Two motors sit back to back on this piece, in the centre of a propeller guard. Four arms hold it, 90° apart. Each arm is 3 mm thick, stands on edge with its mid-plane 3 mm to the anticlockwise side of the radial line, seen from above, and has a fork whose prongs reach in to 18 mm radius and whose floor lies at 26.5 mm.

Each motor comes on a metal plate of 14 mm radius with four lobes. Four M3 bolts at 20.5 mm radius, 53° the same way round from the first arm's radial line and every 90° after, clamp both plates through this piece. The motors' own screw heads stand out of the plates toward each other, out to 12.4 mm radius. The motors draw cooling air through their bases, which open toward this piece. Full lift is 15 N. Thirty a year, dry use.

Arms pull at this disc from four sides, so it has to be equally sound along and across the sheet. Routed phenolic laminate, 3 mm thick, does that; thin plywood would have two of its four joints across the grain.

The disc is 70 mm across. Each arm gets a notch 3.1 mm wide from the rim to 26.5 mm radius, 8.5 mm long, with corner reliefs for the cutter.

A 27 mm bore clears the screw heads by about 1 mm all round. The plates would cover that bore and starve the motors, so four lobes 9 mm wide run out to 18 mm radius, 4 mm past the plates. They lie midway between the plates' bolts, and more than 8 mm of laminate remains between a lobe and the notch beyond it. Four 7 mm holes further out take away weight.

CAD program (CadQuery, mm):

```python
"""Hub disc."""

import cadquery as cq

PLY = 3  # thickness of the plywood post that each arm, or spoke, is bolted to at its outer end; set to the measured sheet before cutting
LEAD_IN = 0.6  # at the mouth of each notch
POST_W = 13
LAP = POST_W / 2
LAMINATE = 3  # set to the measured sheet before cutting
LAMINATE_SLOT = LAMINATE + 0.1  # play for glue
RELIEF_R = 1.3  # corner reliefs for the router
SPOKE_SIDE = (PLY + LAMINATE) / 2  # a spoke lies beside its post
SPOKE_LAP = 26.5
DISC_R, DISC_HOLE, DISC_HOLE_R = 35, 7, 28
DISC_BORE = 27  # room for the heads of the motor screws
INLET_W, INLET_R = 9, 18  # four lobes of the bore reach past the motor plates and let cooling air in
PLATE_TURN = 8  # puts the arms of the motor plates midway between the spokes
PLATE_BOLT_R = 20.5
M3_CLEAR = 3.4


def relieved_notch(depth):
    """A notch in laminate, with a relief at each corner of its floor."""
    half = LAMINATE_SLOT / 2
    mouth = half + 2 * LEAD_IN
    end = depth + LAP + 2
    return (
        cq.Workplane("XY")
        .moveTo(0, -half)
        .threePointArc((RELIEF_R, -half - RELIEF_R), (2 * RELIEF_R, -half))
        .lineTo(depth - LEAD_IN, -half)
        .lineTo(depth + LEAD_IN, -mouth)
        .lineTo(end, -mouth)
        .lineTo(end, mouth)
        .lineTo(depth + LEAD_IN, mouth)
        .lineTo(depth - LEAD_IN, half)
        .lineTo(2 * RELIEF_R, half)
        .threePointArc((RELIEF_R, half + RELIEF_R), (0, half))
        .close()
        .extrude(LAMINATE)
    )


slot = relieved_notch(DISC_R - SPOKE_LAP).translate((SPOKE_LAP, SPOKE_SIDE, 0))

disc = (
    cq.Workplane("XY")
    .circle(DISC_R)
    .circle(DISC_BORE / 2)
    .extrude(LAMINATE)
    .polarArray(DISC_HOLE_R, 45, 360, 4)
    .circle(DISC_HOLE / 2)
    .cutBlind(LAMINATE)
    .polarArray(PLATE_BOLT_R, 45 + PLATE_TURN, 360, 4)
    .circle(M3_CLEAR / 2)
    .cutBlind(LAMINATE)
)
for angle in (0, 90):
    disc = disc.cut(cq.Workplane("XY").slot2D(2 * INLET_R, INLET_W, PLATE_TURN + angle).extrude(LAMINATE))
for angle in (0, 90, 180, 270):
    disc = disc.cut(slot.rotate((0, 0, 0), (0, 0, 1), angle))

result = disc
```
